Between a robot's fixed pedestal and its turning turret, this ring holds the first reducer's output and gives an end stop; heights count from the pedestal's top, which has a 180 mm bore, eight M10 threads on a 292 mm circle and a 6 mm dowel 112 mm off the axis. The fixed carrier, 170 mm across with twelve M12 threads on a 135 mm circle and a dowel 70 mm off the axis, bears at 16 mm; the case round it turns, 199 mm across down to 24 mm and 250 across, screw heads included, down to 36; the turret's face is at 68 mm, and a cable pipe of 52.07 mm is pressed in. A finger on the turret, 138 mm out with a 24 mm sleeve, reaches down to 28 mm and must be caught at ±158°; loads are 4,200 N m of tilt and 2,400 of twist, grease must drain, and 300 are needed yearly. Angles count from the robot's front, anticlockwise from above: the M10 threads start at 22.5° and their dowel is at 90°, the M12 threads start at 15° and their dowel is at 180°, and at zero the finger is at 270°. An O-ring of 100 mm bore in the carrier's face seals against the ring, and a 6 mm wide slot for the zero gauge, at 30° in the turret's face, needs its mate in the ring.

The ring carries the whole arm, so it is ductile iron, sand cast and turned from both ends. A spigot of 179.9 mm centres it in the pedestal, and a 3 mm deep recess of 170 mm centres the carrier.

Tilt pulls each M12 screw with at most 4 × 4,200 / (12 × 0.135) = 10.4 kN. These screws come from below. The eight M10 screws go in from above through 50 mm deep counterbores, which leave 16 mm of iron under their heads. Above the carrier's recess the ring widens into a well that clears the turning case, and it ends 2 mm under the turret.

The stop is a lug cast in that well. The finger has turned to within 22° of the lug's middle at 158°, and its sleeve takes up 5° of that, so the lug spans 17° to each side. It rises to 44 mm and overlaps the finger by 16 mm. A shallow sump round the pipe leads the grease to a drain plug.

The part in OpenSCAD (millimetres):

```openscad
/* Axis 1 ring. z counts from the floor, 242 mm below the pedestal's top, and x points to the robot's front. */

$fn = 96;
eps = 0.5;

LEAD_IN = 0.8;
DOWEL_D = 6;
DOWEL_LENGTH = 16;
GAUGE = 6;  // width of the slots and holes that take the gauge which sets each axis to zero
CLEARANCE_10 = 11;  // ISO 273
CLEARANCE_12 = 13.5;
HEAD_10 = 16;  // ISO 4762

CARRIER_D = 170;
CARRIER_FACE = 52;
BASE_TOP = 242;
RING_D = 316;
BASE_PILOT = 180;
RING_DOWEL = [0, 112];
TURRET_Z = 310;
RING_TOP = TURRET_Z - 2;
CARRIER_1_Z = TURRET_Z - CARRIER_FACE;
RING_UNDER = BASE_TOP - 6;
RING_SPIGOT = BASE_PILOT - 0.1;
PIPE_SEAT = 52;
RING_WELL = [  // diameter, z, from the rim inwards, as cast
    [307, RING_TOP],
    [305, CARRIER_1_Z + 11],
    [299, CARRIER_1_Z + 8],
    [266, CARRIER_1_Z + 8],
    [258, CARRIER_1_Z + 3]
];
SUMP_D = 90;
SUMP_Z = CARRIER_1_Z - 3;  // the lowest grease of axis 1 runs to the drain here
STOP_LUG = [17, 128, 286];  // half angle, inner radius, top
LUG_FILLET = 3;
LUG_DRAFT = 2;
RING_BOLT_SINK = 50;
CARRIER_1_DOWEL = [-70, 0];
DRAIN_X = -38;
DRAIN_D = 10;  // taper plug DIN 906, M10 x 1, which seals in its thread and needs no milled seat
DRAIN_CORE = 9;
DRAIN_THREAD = 11;
ZERO_1_ANGLE = 30;
ZERO_LENGTH = 16;
ZERO_DEPTH = 5;

function polar(radius, angle) = radius * [cos(angle), sin(angle)];

function arc(centre, radius, from, to, steps) =
    [for (k = [0:steps]) centre + polar(radius, from + (to - from) * k / steps)];

// The spots of a bolt circle.
module bolt_circle(count, diameter, start = 0)
    for (k = [0:count - 1])
        translate(polar(diameter / 2, start + 360 * k / count))
            children();

module hole(d, from, to)
    translate([0, 0, from])
        cylinder(d = d, h = to - from);

module ring_body()
    rotate_extrude($fn = 360)
        polygon(concat(
            [
                [PIPE_SEAT / 2 + LEAD_IN, RING_UNDER],
                [RING_SPIGOT / 2 - LEAD_IN, RING_UNDER],
                [RING_SPIGOT / 2, RING_UNDER + LEAD_IN],
                [RING_SPIGOT / 2, BASE_TOP],
                [RING_D / 2 - LEAD_IN, BASE_TOP],
                [RING_D / 2, BASE_TOP + LEAD_IN],
                [RING_D / 2, RING_TOP - LEAD_IN],
                [RING_D / 2 - LEAD_IN, RING_TOP]
            ],
            [for (p = RING_WELL) [p[0] / 2, p[1]]],
            [
                [CARRIER_D / 2 + LEAD_IN, CARRIER_1_Z + 3],
                [CARRIER_D / 2, CARRIER_1_Z + 3 - LEAD_IN],
                [CARRIER_D / 2, CARRIER_1_Z],
                [SUMP_D / 2 + LEAD_IN, CARRIER_1_Z],
                [SUMP_D / 2, CARRIER_1_Z - LEAD_IN],
                [SUMP_D / 2, SUMP_Z],
                [PIPE_SEAT / 2 + LEAD_IN, SUMP_Z],
                [PIPE_SEAT / 2, SUMP_Z - LEAD_IN],
                [PIPE_SEAT / 2, RING_UNDER + LEAD_IN]
            ]
        ));

// The lug's plan, drawn in by inset on all sides, with its inner corners rounded.
function lug_outline(inset) =
    let (
        side = 90 - STOP_LUG[0],
        inner = STOP_LUG[1],
        outer = RING_D / 2 - 2 - inset,
        start = side + asin(inset / outer),
        corner = side + asin(LUG_FILLET / (inner + LUG_FILLET)),
        r = LUG_FILLET - inset,
        steps = 34
    )
    concat(
        arc([0, 0], outer, start, 180 - start, steps),
        arc(polar(inner + LUG_FILLET, 180 - corner), r, 270 - side, 360 - corner, 24),
        [for (k = [1:steps - 1])
            polar(inner + inset, 180 - corner + (2 * corner - 180) * k / steps)],
        arc(polar(inner + LUG_FILLET, corner), r, 180 + corner, 270 + side, 24)
    );

// The turret's finger meets it at 158 degrees to either side.
module ring_lug() {
    under = CARRIER_1_Z + 1;
    top = STOP_LUG[2];
    low = lug_outline(0);
    high = lug_outline((top - under) * tan(LUG_DRAFT));
    n = len(low);
    polyhedron(
        points = concat(
            [for (p = low) [p[0], p[1], under]],
            [for (p = high) [p[0], p[1], top]]
        ),
        faces = concat(
            [[for (i = [0:n - 1]) i]],
            [[for (i = [0:n - 1]) 2 * n - 1 - i]],
            [for (i = [0:n - 1]) [i, i + n, (i + 1) % n + n]],
            [for (i = [0:n - 1]) [i, (i + 1) % n + n, (i + 1) % n]]
        )
    );
}

module ring_bolts()
    bolt_circle(8, 292, 22.5) {
        hole(CLEARANCE_10, BASE_TOP - eps, RING_TOP);
        hole(HEAD_10 + 1, RING_TOP - RING_BOLT_SINK, RING_TOP + eps);
    }

module ring_carrier_bolts()
    bolt_circle(12, 135, 15)
        hole(CLEARANCE_12, RING_UNDER - eps, CARRIER_1_Z + eps);

module ring_dowel_holes() {
    depth = DOWEL_LENGTH / 2 + 1;
    translate(RING_DOWEL)
        hole(DOWEL_D + 0.2, BASE_TOP - eps, BASE_TOP + depth);
    translate(CARRIER_1_DOWEL)
        hole(DOWEL_D + 0.2, CARRIER_1_Z - depth, CARRIER_1_Z + eps);
}

// reached from below, inside the pedestal
module ring_drain()
    translate([DRAIN_X, 0]) {
        hole(DRAIN_D, RING_UNDER - eps, RING_UNDER + DRAIN_THREAD);
        hole(DRAIN_CORE, RING_UNDER, SUMP_Z + eps);
    }

// A slot for the zero gauge, which runs out through the rim.
module ring_zero()
    rotate([0, 0, ZERO_1_ANGLE])
        translate([RING_D / 2 - 12, 0, RING_TOP - ZERO_DEPTH])
            hull()
                for (x = [0, ZERO_LENGTH])
                    translate([x, 0, 0])
                        cylinder(d = GAUGE, h = ZERO_DEPTH + eps);

difference() {
    union() {
        ring_body();
        ring_lug();
    }
    ring_bolts();
    ring_carrier_bolts();
    ring_dowel_holes();
    ring_drain();
    ring_zero();
}
```
